- Closes a toy's gear case from above, holds shafts and motor down, and carries the circuit board.
- Datum: rear axle's centre; x left, y toward the tail, z up.
- Lower case: side walls out to x = ±11.2, ending at each shaft's centre line; back wall at y = 5.5, up to z = 17.1.
- Across: axle (1.5 mm left, 1.8 right); 1 mm shafts at (y, z) = (-5.25, 4) and (-8.1, 10.6); motor 6 × 14 mm at (-15.6, 10.6), which mustn't rattle.
- Camshaft: along y at z = 4. Its gear's front face, y = -10.35, needs a stop.
- Upper shaft's gear: 12.4 mm across at x = 7.6 to 9, its pinion in to x = 5.7; keep it in line.
- Posts for 1.7 mm screws: (-7.1, -10.7, 16.1), (±7.1, 4.1, 17.1).
- Board: underside z = 20.1, screw at (0, -1.5), front edge y = -13.9; it mustn't turn.
- Hook: 1.2 mm arm from x = 11.4, hub to 14, on the upper shaft; keep it there, swing 8°. The arm's top corner rests at (y, z) = (1, 11.6).
- Wheels: 16 mm across, outside x = ±11.4; stay clear.
- Loads: axle lifts with 15 N a side; 30 N down on the board at y = -10.1.
- 200,000 yearly.

So many seats in one piece call for a moulding, and ABS holds them true and takes tapping screws. The lower edge steps down through the shafts' centre lines, so each seat is half a round and needs no slide in the mould. The axle presses up on about 1.55 mm of wall on the left, where the flared mouth of the hook's slot thins it from 1.8: 15 / (1.5 × 1.55) = 6.5 MPa, far below the 40 or so at which ABS yields.

The roof is 1.2 mm thick. It steps down over the motor and leaves 1 mm there for a squeezed foam pad.

Ribs inside finish what assembly starts. One caps the camshaft in front of its gear, another stops the motor's end, and a third keeps the upper gear in line. Bevels on them push the parts home as the cover comes down.

Two ribs on the roof stand 2.1 mm either side of the line where the board is pressed, so the board hardly bends. On the left, a hood with a 1.5 mm slot guides the hook's arm and limits its swing. The back is left open, since the case's own wall closes it.

The model, in build123d:

```python
"""Gear cover. Caps the shafts, holds the motor down and carries the board

The rear axle's centre lies at (0, 32.5, 8) here. The chassis is the lower case, the backstop the hook,
the crown the camshaft's gear, and the receiver the part on the board that is pressed.
"""

import math
from build123d import *

DRAFT = 0.7
SHUT_OFF = 3.5
RECEIVER_Y = 22.4
RECEIVER_TOP = 41.1
RECEIVER_Z, RECEIVER_SPACER = RECEIVER_TOP - 9, 3  # its flange stands on a spacer
HUB_PITCH = 3.6
HUBS = [-8.4 + k * HUB_PITCH for k in range(4)]
CAM_Z = 12
JOURNAL_D = 2.4
BEARING_WALL = 1.3
FRONT_BEARING_Y = HUBS[0] - 3.2
REAR_BEARING_Y = 20
CROWN_ROOM = 0.85
CAM_SHOULDER = REAR_BEARING_Y + BEARING_WALL + CROWN_ROOM
MODULE = 0.3
MOTOR_TEETH = 10
FIRST_TEETH = (40, 12)
SECOND_TEETH = (36, 11)
AXLE_TEETH = 33
AXLE_Y = 32.5
WHEEL_D = 16
AXLE_D = 1.5
RIGHT_JOURNAL_D = 1.8
AXLE_Z = WHEEL_D / 2
MOTOR_Z = 18.6
MOTOR_D = 6
MOTOR_LENGTH = 14
MOTOR_PAD_ROOM = 1
SHAFT_D = 1
SHAFT_FROM = -10
GATE_ROOM = 0.8  # in front of a face that bears a gate mark
RUN = 0.1


def centres(pinion, wheel):
    return MODULE * (pinion + wheel) / 2


SECOND_Y = AXLE_Y - math.sqrt(centres(SECOND_TEETH[1], AXLE_TEETH) ** 2 - (CAM_Z - AXLE_Z) ** 2)
FIRST_Y = SECOND_Y - math.sqrt(centres(FIRST_TEETH[1], SECOND_TEETH[0]) ** 2 - (MOTOR_Z - CAM_Z) ** 2)
MOTOR_Y = FIRST_Y - centres(MOTOR_TEETH, FIRST_TEETH[0])
PINION_X = 9.1
FIRST_X = 9
FIRST_LENGTH = 3.3
WHEEL_X = 11.4
BACKSTOP_HUB_R = 1.5
BACKSTOP_HUB = 2.6
GUIDE_FRONT, GUIDE_BACK, GUIDE_FOOT, GUIDE_ROOF, GUIDE_PLAY = 23, 33.2, 16.8, 20.8, 0.15  # the slot in which the backstop's arm runs
SHEET = 1.2
CASE_X = 11.2
CASE_WALL = 1.9
CASE_FRONT = 11.9
CASE_BACK = 38
CASE_TOP = 25.1
CASE_SPLIT = [(0, MOTOR_Z), (25.6, MOTOR_Z), (25.9, CAM_Z), (29.7, CAM_Z), (29.9, AXLE_Z), (60, AXLE_Z)]  # through all the shafts
SADDLE_X = 4.3
COVER_LOW = MOTOR_Z + MOTOR_D / 2 + MOTOR_PAD_ROOM + SHEET  # the gear cover's top over the motor
COVER_SCREW_X, COVER_SINK = 7.1, 1  # the front screw stands clear of the crown's way in, and is sunk under the board's solder joints
COVER_SCREWS = [(-COVER_SCREW_X, 21.8, CASE_TOP - COVER_SINK), (-COVER_SCREW_X, 36.6, CASE_TOP), (COVER_SCREW_X, 36.6, CASE_TOP)]  # x, y and the boss's top
BOSS_D = 3.6
PILOT = 1.35
CLEARANCE = 1.9
BOARD_Y = 28.1
BOARD_Z = RECEIVER_Z - RECEIVER_SPACER - 1
BOARD_SIZE = (20, 19, 1)
BOARD_SCREW_Y = 31


def slab(x0, x1, y0, y1, z0, z1, draft=DRAFT):
    """A block with its sizes at z0, whose sides lean in toward z1."""
    lean, up = abs(z1 - z0) * math.tan(math.radians(draft)), z1 > z0
    plane = Plane((x0, y1 if up else y0, z0), (1, 0, 0), (0, -1 if up else 1, 0))
    return Solid.make_wedge(x1 - x0, abs(z1 - z0), y1 - y0, lean, lean, x1 - x0 - lean, y1 - y0 - lean, plane)


def post(x, y, d, z0, z1, draft=DRAFT):
    """An upright boss or hole with its diameter at z0, which narrows toward z1."""
    plane, high = Plane((x, y, z0), z_dir=(0, 0, z1 - z0)), abs(z1 - z0)
    return Solid.make_cone(d / 2, d / 2 - high * math.tan(math.radians(draft)), high, plane) if draft else Solid.make_cylinder(d / 2, high, plane)


def rod(start, end, d):
    way = Vector(end) - Vector(start)
    return Solid.make_cylinder(d / 2, way.length, Plane(start, z_dir=way))


def across(points, half):
    """A side outline (y, z) drawn out to both sides."""
    return Solid.extrude(Face(Wire.make_polygon([(-half, y, z) for y, z in points])), (2 * half, 0, 0))


def fore_and_aft(points, y0, y1):
    """A front outline (x, z) drawn out from y0 to y1."""
    return Solid.extrude(Face(Wire.make_polygon([(x, y0, z) for x, z in points])), (0, y1 - y0, 0))


def bevel(x, y, z, size):
    """Takes the fore-and-aft edge off a rest whose top is at z; with a negative size, off one that hangs down to z."""
    return fore_and_aft([(x - size, z), (x + size, z), (x, z - size)], y - 2, y + 2)


def both_sides(shape):
    return [shape, shape.mirror(Plane.YZ)]


def over_split():
    return across([*CASE_SPLIT, (CASE_SPLIT[-1][0], 40), (CASE_SPLIT[0][0], 40)], 20)


def drive_seats():
    """Half of each lies in the chassis and half in the gear cover; the last is a pocket for the gate mark on the motor's pinion."""
    end = SHAFT_FROM - 0.12
    return [rod((end, FIRST_Y, MOTOR_Z), (CASE_X + 0.5, FIRST_Y, MOTOR_Z), SHAFT_D), rod((end, SECOND_Y, CAM_Z), (-end, SECOND_Y, CAM_Z), SHAFT_D),
            *(rod((0, AXLE_Y, AXLE_Z), (x, AXLE_Y, AXLE_Z), d + RUN) for x, d in ((12, AXLE_D), (-12, RIGHT_JOURNAL_D))),
            rod((-MOTOR_LENGTH / 2, MOTOR_Y, MOTOR_Z), (MOTOR_LENGTH / 2, MOTOR_Y, MOTOR_Z), MOTOR_D + 0.04),
            rod((0, FRONT_BEARING_Y - 1, CAM_Z), (0, CAM_SHOULDER + 0.5, CAM_Z), JOURNAL_D + 0.2),
            rod((0, MOTOR_Y, MOTOR_Z), (PINION_X + GATE_ROOM, MOTOR_Y, MOTOR_Z), 3)]


def cover_skin(inset=0):
    """The gear cover's outside, which steps down over the motor; with inset, its inside."""
    half, low, step = CASE_X - inset * (CASE_WALL - 0.1) / SHEET, COVER_LOW - inset, FIRST_Y - 7 + inset
    hood = slab(-half, half, CASE_FRONT + inset, CASE_BACK + 1.6 + inset, AXLE_Z, CASE_TOP + SHEET - inset)
    return hood.cut(across([(0, low), (step, low), (step + 0.3, 40), (0, 40)], 20))


def backstop_hood():
    """Keeps the backstop on its shaft and its arm over the teeth, clear of the tyre, and limits its swing."""
    hub_back, top = FIRST_Y + BACKSTOP_HUB_R, GUIDE_ROOF + SHEET
    return [slab(CASE_X - 1, WHEEL_X + BACKSTOP_HUB + GUIDE_PLAY + SHEET + 0.1, GUIDE_FRONT, hub_back + 1.5, MOTOR_Z, top, SHUT_OFF),
            slab(CASE_X - 1, WHEEL_X + SHEET + GUIDE_PLAY + 1.4, hub_back + 0.3, GUIDE_BACK, GUIDE_FOOT, top, SHUT_OFF)]


def backstop_room():
    """The slot for the arm, with a flared mouth, and the room round the hub."""
    inner, outer = WHEEL_X - GUIDE_PLAY, WHEEL_X + SHEET + GUIDE_PLAY
    slot = [(inner - 0.3, AXLE_Z), (outer + 0.6, AXLE_Z), (outer + 0.5, GUIDE_FOOT), (outer + 0.03, GUIDE_FOOT + 0.7), (outer, GUIDE_ROOF),
            (inner, GUIDE_ROOF), (inner - 0.03, GUIDE_FOOT + 0.7), (inner - 0.2, GUIDE_FOOT)]
    hub = slab(WHEEL_X, WHEEL_X + BACKSTOP_HUB + GUIDE_PLAY, GUIDE_FRONT - 0.5, FIRST_Y + BACKSTOP_HUB_R + 0.25, MOTOR_Z - 1, GUIDE_ROOF)
    ends = slab(0, 20, GUIDE_FRONT - 2, GUIDE_BACK + (GUIDE_FOOT - AXLE_Z) * math.tan(math.radians(SHUT_OFF)), AXLE_Z, GUIDE_ROOF, SHUT_OFF)
    return fore_and_aft(slot, GUIDE_FRONT, GUIDE_BACK + 2).intersect(ends).solid().fuse(hub)


def cover_counterbore():
    x, y, seat = COVER_SCREWS[0]
    return post(x, y, BOSS_D, CASE_TOP + SHEET, seat + SHEET)


def behind_cover():
    """Opens the gear cover's back, which the chassis closes."""
    lean, edge = math.tan(math.radians(SHUT_OFF)), CASE_BACK + 0.05
    return across([(edge - CASE_TOP * lean, 0), (50, 0), (50, CASE_TOP), (edge, CASE_TOP)], 20)


top, low = CASE_TOP + SHEET, COVER_LOW
with BuildPart() as cover:
    add(cover_skin())
    add(cover_skin(SHEET), mode=Mode.SUBTRACT)
    add(behind_cover(), mode=Mode.SUBTRACT)
    add(over_split().moved(Pos(Y=0.05)), mode=Mode.INTERSECT)
    add(backstop_hood())
    add(backstop_room(), mode=Mode.SUBTRACT)
    for x in (SADDLE_X, -SADDLE_X):
        add(slab(x - 0.6, x + 0.6, CASE_FRONT + 0.6, FIRST_Y - 5.8, low - 0.5, MOTOR_Z))
    # a cap for the camshaft's rear bearing and a stop for the motor, whose bevels push both home, and a rest that keeps the first gear in line
    cap, stop = CAM_SHOULDER + 0.08, -MOTOR_LENGTH / 2
    add(slab(-2.2, 2.2, cap - 1.6, cap, CASE_TOP, CAM_Z).cut(across([(cap - 0.6, CAM_Z), (cap, CAM_Z), (cap, CAM_Z + 0.9)], 3)))
    add(slab(CASE_WALL - CASE_X - 0.5, stop, MOTOR_Y + 0.8, MOTOR_Y + 2.2, CASE_TOP, MOTOR_Z).cut(bevel(stop, MOTOR_Y + 1.5, MOTOR_Z, -0.8)))
    rest = FIRST_X - FIRST_LENGTH - 0.05
    add(slab(rest - 1.25, rest, FIRST_Y - 1.5, FIRST_Y + 1.5, CASE_TOP, MOTOR_Z).cut(bevel(rest, FIRST_Y, MOTOR_Z, -0.5)))
    add(drive_seats(), mode=Mode.SUBTRACT)
    add(post(*COVER_SCREWS[0][:2], BOSS_D + 2 * SHEET, CASE_TOP, COVER_SCREWS[0][2]))
    add(cover_counterbore(), mode=Mode.SUBTRACT)
    # the board's boss, two ribs that bear it under the receiver, and two rests that clock it
    add([slab(-2.2, 2.2, y - 0.55, y + 0.55, top, BOARD_Z) for y in (RECEIVER_Y - 2.1, RECEIVER_Y + 2.1)])
    add([post(0, BOARD_SCREW_Y, BOSS_D, top, BOARD_Z), post(0, BOARD_SCREW_Y, BOSS_D, CASE_TOP, CASE_TOP - 2.5)])
    edge = BOARD_Y - BOARD_SIZE[1] / 2
    add(both_sides(slab(6.4, 7.6, edge - 1, edge + 1.2, top, BOARD_Z + 0.6, 0).cut(slab(0, 10, edge - 0.1, 30, BOARD_Z, 35, 0))))
    add([post(0, BOARD_SCREW_Y, PILOT, BOARD_Z, BOARD_Z - 4.6), *(post(x, y, CLEARANCE, seat, top, 0) for x, y, seat in COVER_SCREWS)], mode=Mode.SUBTRACT)
    add(slab(-9.1, -MOTOR_LENGTH / 2, MOTOR_Y - 2.8, MOTOR_Y + 0.3, low - SHEET - 0.1, low, 0), mode=Mode.SUBTRACT)  # for the motor's wires

result = cover.part
```
